Two cables run up the outside of a welding robot's upper arm, where spatter falls and workpieces may brush past. They need a cover over their lowest stretch.

Datum: the lower clamp's screw, z up along the arm.
- Two clamps, at z = 0 and 96, each 68 mm across the arm, 30 mm along it and 32 mm high. An M5 screw passes through the middle of each.
- Cables of 24 and 26 mm, 18 mm to either side of the screws and 16 mm above the arm's face.
- Cover from z = -40 or lower to the upper clamp's far edge at z = 111. An earth lug at z = 27 lies under it.
- No edge may touch a cable; the lower ends flex.
- 300 a year.

The clamps already stand where a cover needs support, so the guard is a channel that lies on them and shares their two screws. No extra threads are needed in the arm.

It is 2 mm S235, laser cut, bent twice and powder coated. Steel stands up to spatter and knocks. The flat is as wide as the clamps, 68 mm, and the bends begin outside it. This leaves 2.4 mm beside each clamp and at least 5 mm beside the cables. The legs end 0.6 mm above the arm's face, so the guard rests on the clamps and not on the paint.

It is 156 mm long, from z = -45 to 111. The lower end covers 30 mm of cable below the first clamp. There the top sheet stays 3 mm clear of the thicker cable where it leaves the clamp.

The model, in FreeCAD:

```python
"""Harness guard. A channel over both cables, held by the screws of the two clamps under it; its edges stay clear of the cables.
X runs across the arm, Y up along it and Z away from it, from the clamps' tops. The lower clamp's screw, the brief's datum, is at X 42, Y 333."""

import math
import FreeCAD as App
import Part
from FreeCAD import Vector

GUARD_Z = 366
GUARD_LENGTH = 156
CLAMP_Z = 480
LOOM_X = 42
LOOM_CLAMP = (68, 32, 30)
LOOM_CLAMPS = [(LOOM_X, z) for z in (GUARD_Z - 33, GUARD_Z + 63, CLAMP_Z)] + [(2, 630)]  # x, y of their screws; the first two lie under the guard, the others farther up the arm
BEND_RADIUS = 1.2  # inner, in thicknesses
CLEAR = {3: 3.4, 4: 4.5, 5: 5.5, 6: 6.6, 8: 9.0, 10: 11.0, 12: 13.5, 16: 18.0}

t = 2
low, half = GUARD_Z - GUARD_LENGTH / 2, LOOM_CLAMP[0] / 2
left, right = LOOM_X - half, LOOM_X + half
inner = BEND_RADIUS * t
outer = inner + t
foot = -inner - (LOOM_CLAMP[1] - 3)


def point(x, z):
    """A point of the channel's section, at its lower end."""
    return Vector(x, low, z)


def line(a, b):
    return Part.LineSegment(point(*a), point(*b)).toShape()


def bend(x, side, radius):
    """A quarter circle from the flat top's edge at x down to the leg; side is 1 to the right, -1 to the left."""
    s = radius * math.sqrt(0.5)
    return Part.Arc(point(x, radius - inner), point(x + side * s, s - inner), point(x + side * radius, -inner)).toShape()


section = Part.Wire([
    line((left, t), (right, t)),
    bend(right, 1, outer),
    line((right + outer, -inner), (right + outer, foot)),
    line((right + outer, foot), (right + inner, foot)),
    line((right + inner, foot), (right + inner, -inner)),
    bend(right, 1, inner),
    line((right, 0), (left, 0)),
    bend(left, -1, inner),
    line((left - inner, -inner), (left - inner, foot)),
    line((left - inner, foot), (left - outer, foot)),
    line((left - outer, foot), (left - outer, -inner)),
    bend(left, -1, outer),
])
guard = Part.Face(section).extrude(Vector(0, GUARD_LENGTH, 0))
for x, y in LOOM_CLAMPS[:2]:
    guard = guard.cut(Part.makeCylinder(CLEAR[5] / 2, t + 2, Vector(x, y, -1)))

result = guard
Part.show(result)
```
